A 3 t laser cutting machine carrying a 570 kg sheet stands on ten levelling wedges, and each wedge needs a foot between it and the frame's leg, 2000 a year. Measured outward from the leg's axis, the leg is a 150 mm square tube with 8 mm walls, and the wedge's flat top, 80 mm wide, reaches from 8 mm inside to 107 mm outside; it is centred lengthwise, but lies 36 mm further forward at the two front feet, one of which has a solid bar 100 mm wide, ending 75 mm outside, in place of the leg. Cover panels hang beside the leg down to 25 mm above the wedge, the welded frame is stress relieved at 600 °C, and until the machine is level four feet may carry it all, 8.8 kN each.

The foot must pass up to 8.8 kN from a hollow leg to a narrower wedge. I laser-cut it from 20 mm S235, which welds to the leg and passes 5 mm under the panels.

Lengthwise it measures 160 mm. That leaves 5 mm beside the tube for the weld and still covers the front wedges, whose edge lies 76 mm from the middle. Crosswise it is 190 mm and sits 5 mm outward, so it covers 108 of the wedge top's 115 mm.

Suppose a centred wedge takes the load only from the leg's front and rear walls, 71 mm from the middle. Then 4.4 kN x (71 - 20) mm = 224 N m bends the plate. Beside the hole, 84 x 20²/6 = 5600 mm³ remain over the wedge, which gives 40 MPa.

The 24 mm hole vents the leg. Air shut in at 600 °C would reach three times its pressure (873/293).

CAD program (CadQuery, mm):

```python
"""Foot plate, about the middle of its underside. x points outward; the leg's axis is at x = -5."""

import cadquery as cq

FOOT_L = 190
FOOT_W = 160
FOOT_T = 20

result = (
    cq.Workplane("XY")
    .rect(FOOT_L, FOOT_W)
    .extrude(FOOT_T)
    .edges("|Z")
    .fillet(5)
    .faces(">Z")
    .workplane()
    .hole(24)  # vents the leg
)
```
